The nose hatch of our UAV needs a ledge for its cover to lie on and screw to. Datum: y aft from the nose, z up from the runway.

Seen from the side, the opening's front edge stands upright at y 116. Its lower edge climbs from z 440 there, with a 12 mm corner radius, to z 464 at y 655, with a 42 mm corner radius. Its rear edge leans aft and meets the crown at about y 682. The pod is 62 mm in half width at y 100, 102 at y 250, 132 at y 450 and 148 at y 700. Its crown is at z 451, 510, 555 and 608 there.

The pod's skin is 2 mm polycarbonate. The cover's screw pads end 2.1 mm under the outer surface. Its M3 screws enter square to the skin on both sides at y 170, z 451; y 400, z 461; and y 600, z 470. The cover comes off before most flights. Thirty a year.

Around a hatch this long, the cut skin is floppy, so the ledge also has to stiffen its edge. I make it one closed frame that follows the pod's curve, 2.2 mm thick. It is sintered in PA12, since every part of it has a different curve and 30 a year would not pay for a mould.

The band is 28 mm wide in side view: 14 mm is bonded under the skin, and 14 mm stands out under the cover. Only its rear run is a little steeper than the opening's edge: at the crown it lies 3.7 mm too far forward, so about 10 mm is bonded there and 18 mm stands out. That lap is still five times the skin's thickness. Its face lies 2.12 mm below the outer surface, which leaves 0.12 mm for glue under the 2 mm skin and puts the cover's pads flush on it.

Screws that are undone this often would soon strip threads cut in nylon. Each of the six places therefore has a 10 mm boss, 9 mm deep, with a 4 mm hole for a melted-in M3 insert. The screws lie 8 to 9 mm inside the edge, so the bosses stay on the free half of the band.

The model, in CadQuery:

```python
"""Nose rim."""

from math import cos, radians, sin, sqrt, tan
import cadquery as cq

GLUE = 0.12  # bond line
POD_ROWS = [
    (0, 10, 373, 383, 393, 2.0, 2.0),
    (30, 30, 364, 385, 410, 2.0, 2.0),
    (100, 62, 348, 390, 451, 2.1, 2.2),
    (250, 102, 326, 403, 510, 2.3, 2.4),
    (450, 132, 314, 425, 555, 2.7, 2.6),
    (700, 148, 309, 447, 608, 3.0, 2.8),
    (950, 148, 307, 462, 652, 3.1, 2.8),
    (1200, 141, 306, 474, 679, 3.2, 2.8),
    (1430, 128, 314, 492, 688, 3.3, 2.8),
    (1670, 100, 352, 515, 669, 3.3, 2.6),
]
POD_WALL = 2.0
POD_DRAFT = 1.5
RIM_WALL = 2.2
RIM_WIDTH = 14
NOSE_HATCH = [(116, 720), (116, 440, 12), (655, 464, 42), (705, 720)]
NOSE_SCREWS = [(170, 451), (400, 461), (600, 470)]  # y, z
LOFT_START, LOFT_END = 98, 713  # stations just beyond the rim


def smooth_row(stations, rows, s):
    """The row at station s, on smooth curves through the rows."""
    last = len(rows) - 1
    k = min(max(sum(a <= s for a in stations) - 1, 0), last - 1)
    h = stations[k + 1] - stations[k]
    t = (s - stations[k]) / h
    values = []
    for column in zip(*rows):
        p, q = (
            (column[min(i + 1, last)] - column[max(i - 1, 0)])
            / (stations[min(i + 1, last)] - stations[max(i - 1, 0)])
            for i in (k, k + 1)
        )
        values.append(
            (1 + 2 * t) * (1 - t) ** 2 * column[k]
            + t * (1 - t) ** 2 * h * p
            + t * t * (3 - 2 * t) * column[k + 1]
            + t * t * (t - 1) * h * q
        )
    return values


def pod_row(y):
    return smooth_row([sqrt(row[0] + 12) for row in POD_ROWS], POD_ROWS, sqrt(y + 12))[1:]


def pod_skin(y, angle):
    half, bottom, mid, top, above, below = pod_row(y)
    c, s = cos(radians(angle)), sin(radians(angle))
    n, high = (above, top - mid) if s > 0 else (below, mid - bottom)
    r = (abs(c) ** n + abs(s) ** n) ** (-1 / n)
    return cq.Vector(half * r * c, y, mid + r * s * (high - tan(radians(POD_DRAFT)) * abs(half * r * c)))


def pod_normal(y, angle):
    along = pod_skin(y + 0.5, angle) - pod_skin(y - 0.5, angle)
    return along.cross(pod_skin(y, angle + 0.2) - pod_skin(y, angle - 0.2)).normalized()


def pod_point(y, angle, depth=0.0):
    """The point at station y that lies depth under the skin; angle 0 is the left flank, 90 the crown."""
    n = pod_normal(y, angle)
    return pod_skin(y, angle) - cq.Vector(n.x, 0, n.z) * (depth / (n.x**2 + n.z**2))


def pod_seat(y, z):
    """The plane on the left flank at y and z, with its normal pointing outward and Y aft."""
    low, high = -90, 90
    for _ in range(30):
        angle = (low + high) / 2
        low, high = (angle, high) if pod_skin(y, angle).z < z else (low, angle)
    normal = pod_normal(y, angle)
    return cq.Plane(pod_skin(y, angle), cq.Vector(0, 1, 0).cross(normal), normal)


def pod_body(depth, y0, y1, first, last):
    """The pod from y0 to y1 and from one angle to another, depth under its skin."""
    count = max(round((sqrt(y1 + 12) - sqrt(y0 + 12)) * 0.9), 4)
    steps = round((last - first) / 7.5)
    sections = []
    for k in range(count + 1):
        y = (sqrt(y0 + 12) + (sqrt(y1 + 12) - sqrt(y0 + 12)) * k / count) ** 2 - 12
        run = [pod_point(y, first + (last - first) * i / steps, depth) for i in range(steps + 1)]
        curve = cq.Edge.makeSpline(run, parameters=list(range(len(run))))
        sections.append(cq.Wire.assembleEdges([curve, cq.Edge.makeLine(run[-1], run[0])]))
    return cq.Workplane(obj=cq.Solid.makeLoft(sections))


def hatch_prism(by):
    """The hatch opening, grown by a margin and carried across the pod."""
    prism = (
        cq.Workplane("YZ")
        .polyline([(y, z + 40 * (z > 700)) for y, z, *r in NOSE_HATCH])
        .close()
        .offset2D(by, "intersection")
        .extrude(200, both=True)
    )
    for y, z, *r in NOSE_HATCH:
        if r and r[0] + by > 0:
            corner = cq.selectors.NearestToPointSelector((0, y, z))
            prism = prism.edges("|X").edges(corner).fillet(r[0] + by)
    return prism


# The lip that a cover lies on: half of it is bonded under the skin.
band = hatch_prism(RIM_WIDTH).cut(hatch_prism(-RIM_WIDTH))
outer = pod_body(POD_WALL + GLUE, LOFT_START, LOFT_END, -15, 195)
inner = pod_body(POD_WALL + GLUE + RIM_WALL, LOFT_START - 2, LOFT_END + 2, -22.5, 202.5)
rim = outer.intersect(band).cut(inner)

# Screw bosses on both flanks
for y, z in NOSE_SCREWS:
    seat = cq.Workplane(pod_seat(y, z)).workplane(offset=-POD_WALL - 0.1)
    peg = seat.circle(10 / 2).extrude(-9)
    hole = seat.workplane(offset=1).circle(4 / 2).extrude(-11)
    rim = rim.union(peg).union(peg.mirror("YZ"))
    rim = rim.cut(hole).cut(hole.mirror("YZ"))

result = rim
```
